Design the right-hand side panel of a driverless indoor tug. It hides screw heads and a flat Wi-Fi antenna on the steel side frame, must let radio through, and has to come off without tools.

z is from the floor, y aft from a line 60 mm behind the drive axle. The frame's face is flat, 248 from the centre line; stay within 265. Antenna and screw heads stand up to 6 off it. Ball-stud sockets are at (y, z) = (-235, 190), (-275, 425), (-110, 460), (35, 460), (135, 190).

Neighbours: light strip up to z = 143.5; lid's underside at 511, sloping down 16° ahead of y = -175; front cover's rim through y = -279 at z = 140, leaning forward 10° going up, as far as z = 383. Above it the frame runs on forward, with screw heads at (y, z) = (-332, 399) and (-338, 431). The skirt, 257 to 260 from the centre line, rises to z = 160 from y = 190 to 213. The rear cover ends 247 from the centre line, so the panel may reach aft past it; it leans forward 22° going up, through y = 189 at z = 163. The charging lead's bushing lies on the frame from y = -127 to -66, up to z = 161.3, and its lead leaves aft.

Trolleys will scrape it. 120 a year, no steel moulds.

Radio rules out metal, and 120 a year without steel moulds points to vacuum forming. I use ABS, which is tough, takes paint and can be glued. The paint must hold no metal.

The panel is a shallow tray 12 mm deep with a 3.6 mm wall. With its rim 0.2 mm off the frame, 8.6 mm stay free inside, enough for the 6 mm antenna. Its sides have 4° of draft, so that it leaves the raised tool, and its outer edge is rounded by 5 mm, so that a trolley slides off.

The outline follows the neighbours: 1 mm behind the front cover's rim, down to z = 144 over the light strip, and up to 506 under the lid with its slope. Above the front cover it reaches forward over two screw heads. A notch up to z = 162 in the lower edge lets the charging lead out, and a step up to z = 163 at its rear end clears the skirt. The rear edge leans forward going up, as the rear cover does.

The inside stays flat and smooth, so that separate pads with ball studs can be glued on at the five sockets. A bare formed sheet can't hold a thread.

The model, in build123d:

```python
"""Right cover, drawn lying on its rim.

x runs forward from the line 60 behind the drive axle, y is the height above the floor, and z points out from the frame, with the rim at z = 0.
SIDE_OUTLINE is given as y aft and z up on the vehicle; the last step mirrors it for the right-hand side.
"""

from functools import cache
from math import cos, radians, sin, tan
from build123d import *

HALF_W = 260
LEAN, FACE_Y, FACE_Z = 10, -316, 140
FACE = Plane((0, FACE_Y, FACE_Z), x_dir=(1, 0, 0), z_dir=(0, -cos(radians(LEAN)), -sin(radians(LEAN))))
FRONT_DEPTH = 36
EDGE_R = 5
SEAM = 1
BAND_FOOT = 241.5
EAR_BACK = 10
CREASE_Y = -175
WEB_X = 248
SIDE_DEPTH, SIDE_WALL, SIDE_DRAFT, SIDE_FOOT, SIDE_TOP = HALF_W - WEB_X, 3.6, 4, 144, 506
NOTCH_TOP = 162
SUB = Mode.SUBTRACT


def on(plane, u, v, w=0):
    """The point at u, v, w of a plane."""
    return plane.from_local_coords((u, v, w))


def side_view(plane, v, w):
    """y and z of the place at v along a leaning face and w out of it."""
    return tuple(on(plane, 0, v, w))[1:]


def face_y(z, behind):
    """y at height z of the plane that lies so far behind the front face."""
    return FACE_Y - (z - FACE_Z) * tan(radians(LEAN)) + behind / cos(radians(LEAN))


def outline(corners, inset=0):
    """A face through corners (u, v) or (u, v, radius), anticlockwise; inset moves its edge inward."""
    points, bends = [Vector(c[0], c[1]) for c in corners], []
    for k, corner in enumerate(corners):
        a, b = (points[k] - points[k - 1]).normalized(), (points[(k + 1) % len(points)] - points[k]).normalized()
        hand, half = (1 if a.cross(b).Z > 0 else -1), radians(a.get_angle(b)) / 2
        inward = Vector(-a.Y - b.Y, a.X + b.X).normalized()
        tip = points[k] + inward * (inset / cos(half))
        r = corner[2] - hand * inset if len(corner) > 2 else 0
        bends.append((tip - a * r * tan(half), tip + inward * hand * r * (1 / cos(half) - 1), tip + b * r * tan(half)))
    edges = []
    for before, bend in zip([bends[-1], *bends], bends):
        if (bend[0] - before[2]).length > 1e-6:
            edges.append(Edge.make_line(before[2], bend[0]))
        if (bend[0] - bend[2]).length > 1e-6:
            edges.append(Edge.make_three_point_arc(*bend))
    return Face(Wire(edges))


SIDE_OUTLINE = [
    (face_y(SIDE_FOOT, FRONT_DEPTH + SEAM), SIDE_FOOT, 7),
    (-144, SIDE_FOOT, 7), (-126, NOTCH_TOP, 8), (-33, NOTCH_TOP, 8), (-15, SIDE_FOOT, 7),  # the way out for the charging lead
    (192, SIDE_FOOT, 7), (187, 163, 3), (218, 163, 7),
    (111, 428, 7), (80, 438, 5), (90, 460, 10), (82, SIDE_TOP, 12),
    (CREASE_Y, SIDE_TOP, 40), (-200, 499, 10), (-213, 486, 8), (-326, 452, 8), (-338, 457, 8),  # gap under the lid
    (face_y(451, EAR_BACK), 451, 12),
    (*side_view(FACE, BAND_FOOT, -EAR_BACK), 7),
    (*side_view(FACE, BAND_FOOT + 1.5, -FRONT_DEPTH - SEAM), 3),
]


@cache
def side_form(wall, below=0):
    """The side cover's solid shape, smaller by a wall, and drawn on below its rim."""
    with BuildPart() as form:
        inset = wall / cos(radians(SIDE_DRAFT)) - below * tan(radians(SIDE_DRAFT))
        extrude(Plane.XY.offset(-below) * outline(SIDE_OUTLINE, inset), amount=SIDE_DEPTH - wall + below, taper=SIDE_DRAFT)
        fillet(form.faces().sort_by(Axis.Z)[-1].edges(), EDGE_R - wall)
    return form.part


def make_left_cover():
    with BuildPart() as cover:
        add(side_form(0))
        add(side_form(SIDE_WALL, 1), mode=SUB)
    return cover.part


with BuildPart() as cover:
    add(make_left_cover())
    mirror(about=Plane.YZ, mode=Mode.REPLACE)

result = cover.part
```
